Inside a massage head's bellows, this part clamps the bellows' lip to the head's back and holds an electrical socket. The lip is 2 mm thick with a 40.6 mm hole; a land on the head's back, 39 mm across, stands through that hole and meets this part's front face. Six M3 screws come through on a 48 mm circle, at 30° and every 60°, and reach 3.25 mm past that face. The socket's body is 21 × 9 mm, and its snaps grip behind a 4 mm panel. Everything must pass a bellows 60 mm wide inside; a fixed nose, 50 to 56 mm across, strikes the back when the head is pushed too far. Drag on the head is 40 N, 38 mm away, and 300 are made a year.

The part is a nut plate, a socket panel and a buffer in one, and all of that fits in a flat disc. I cut it by laser from 4 mm 5052 sheet, tap it in a jig and tumble the edges.

At 56 mm across it passes through the bellows with 2 mm to spare all round and covers the whole face of the nose that may strike it. It also bears on the lip from 40.6 mm outward.

The six M3 threads go right through. Drag makes about 1.5 N m, or some 21 N on the most loaded screw, so the 3.25 mm of engagement is ample.

The cut-out is 21.4 × 9.4 mm, which gives the socket 0.2 mm all round. Its corners stay within 12 mm of the centre, well clear of the screws.

CAD program (CadQuery, mm):

```python
"""Head ring. Its front face looks to -z and lies at z = -174.75, which is 1.75 above the face that the bellows' lip lies on."""

import cadquery as cq

BELLOWS_LIP = 2
BELLOWS_SQUEEZE = 0.25
HEAD_BACK_Z = -176.5
HEAD_BOLT_R = 24
HEAD_BOLTS = (30, 90, 150, 210, 270, 330)
HEAD_RING_R = 28
HEAD_RING_H = 4
HEAD_SOCKET = (21, 9, 17)

HEAD_RING_Z = HEAD_BACK_Z + BELLOWS_LIP - BELLOWS_SQUEEZE

result = (
    cq.Workplane("XY", origin=(0, 0, HEAD_RING_Z))
    .circle(HEAD_RING_R)
    .rect(HEAD_SOCKET[0] + 0.4, HEAD_SOCKET[1] + 0.4)
    .polarArray(HEAD_BOLT_R, HEAD_BOLTS[0], 360, len(HEAD_BOLTS))
    .circle(3 / 2)
    .extrude(HEAD_RING_H)
)
```
